Wet or gloved hands have to turn the hard plastic cable nut of a site plug with up to 4 Nm. It needs a surface that doesn't slip.
- The nut is PA6. Its outside is a smooth barrel. Measured from its front end, it is 64.2 mm across at 1.8 mm, 61.4 mm at 16.8 mm and 56.6 mm at 31.8 mm.
- In front of that stretch the nut has a rim of 65.8 mm; behind it, the end cap, which stays bare.
- The surface may not creep round, peel or be pulled off, and should add no assembly work.
- Sun, rain, mud and oil.
- 200,000 a year.

A soft TPE layer moulded straight onto the nut as a second shot needs no assembly and can't slide off like a sleeve. It must be a grade made to bond to PA6: the common ones, made for polypropylene, would peel off. It must also be rated for oil, in which many soft grades swell, and stabilised against sun. It is 1.2 mm thick and follows the barrel for its whole 30 mm, with its front edge against the rim's step.

The bond is lightly loaded. At a radius of about 32 mm, 4 Nm is 125 N, spread over some 4000 mm²: about 0.03 MPa.

Pimples of 0.75 mm radius stand 0.35 mm proud, in staggered rows 1.5 mm apart, and give wet fingers an edge to push on. Six smooth wedge-shaped windows, in three mirrored pairs, leave the nut bare. There the mould's four jaws shut directly on the hard plastic. The pimples' centres stay 1.6 mm clear of the windows, so the shut-off edges stay clean. The rear outer edge is rounded by 0.8 mm, leaving no sharp lip to peel there. The front edge stands 0.4 mm above the rim and is square, as are the windows' edges; there only the bond keeps the skin from peeling.

The part in CadQuery (millimetres):

```python
"""Nut skin, built round Z, which points to the nut's front; the nut's front end is at z = -102.2."""

import math

import cadquery as cq

PIMPLE_R, PIMPLE_H = 0.75, 0.35
SKIN_Z = -104
END_Z = -134
SKIN_T = 1.2
NUT_ARC = [(32.1, SKIN_Z), (30.7, -119), (28.3, END_Z)]
WEDGE = [(-6, END_Z - 1), (0, -107), (4.8, -120), (12, END_Z - 1)]  # (across, z): foot, apex, curved side
WEDGE_ANGLE = 32  # to each side of a shield-shaped pad
SKIN_ROWS, SKIN_ROW, SKIN_STEP, SKIN_MARGIN = 18, 1.5, 7.5, 1.6


def pimple(point, angle):
    """A ball sunk in a round face, which looks outward at that angle."""
    ball = cq.Solid.makeSphere(PIMPLE_R, cq.Vector(0, 0, 0), cq.Vector(0, 0, 1), -90, 90, 360)
    return ball.moved(
        cq.Location(point)
        * cq.Location(cq.Vector(0, 0, 0), cq.Vector(0, 0, 1), angle + 180)
        * cq.Location(cq.Vector(PIMPLE_R - PIMPLE_H, 0, 0))
    )


def three_around(part):
    """The part and its two copies, a third of a turn apart."""
    return part.union(part.rotate((0, 0, 0), (0, 0, 1), 120)).union(part.rotate((0, 0, 0), (0, 0, 1), 240))


apex = 270 - WEDGE_ANGLE

# smooth windows, in three mirrored pairs
wedge = (
    cq.Workplane("YZ", origin=(20, 0, 0))
    .moveTo(*WEDGE[1])
    .threePointArc(WEDGE[2], WEDGE[3])
    .lineTo(*WEDGE[0])
    .close()
    .extrude(15)
    .rotate((0, 0, 0), (0, 0, 1), apex)
)
wedges = three_around(wedge.union(wedge.mirror("YZ")))

outer_arc = [(r + SKIN_T, z) for r, z in NUT_ARC]
shell = (
    cq.Sketch()
    .arc(*NUT_ARC)
    .segment(NUT_ARC[-1], outer_arc[-1])
    .arc(*reversed(outer_arc))
    .segment(outer_arc[0], NUT_ARC[0])
    .assemble()
    .vertices(cq.selectors.NearestToPointSelector((*outer_arc[-1], 0)))
    .fillet(0.8)
)
third = (
    cq.Workplane("XZ")
    .placeSketch(shell)
    .revolve(120, (0, 0, 0), (0, 1, 0))
    .rotate((0, 0, 0), (0, 0, 1), apex)
    .cut(wedges)
)

outer = cq.Edge.makeThreePointArc(*[cq.Vector(r, z, 0) for r, z in outer_arc])
windows = wedges.solids().vals()
balls = []
for row in range(SKIN_ROWS):
    r, z, _ = outer.positionAt((2 + row * SKIN_ROW) / outer.Length()).toTuple()
    for step in range(round(120 / SKIN_STEP)):
        angle = apex + SKIN_STEP * (step + 0.25 + row % 2 / 2)
        point = cq.Vector(r * math.cos(math.radians(angle)), r * math.sin(math.radians(angle)), z)
        spot = cq.Vertex.makeVertex(*point.toTuple())
        if all(window.distance(spot) > SKIN_MARGIN for window in windows):
            balls.append(pimple(point, angle))
third = third.union(cq.Workplane().newObject(balls))

result = three_around(third)
```
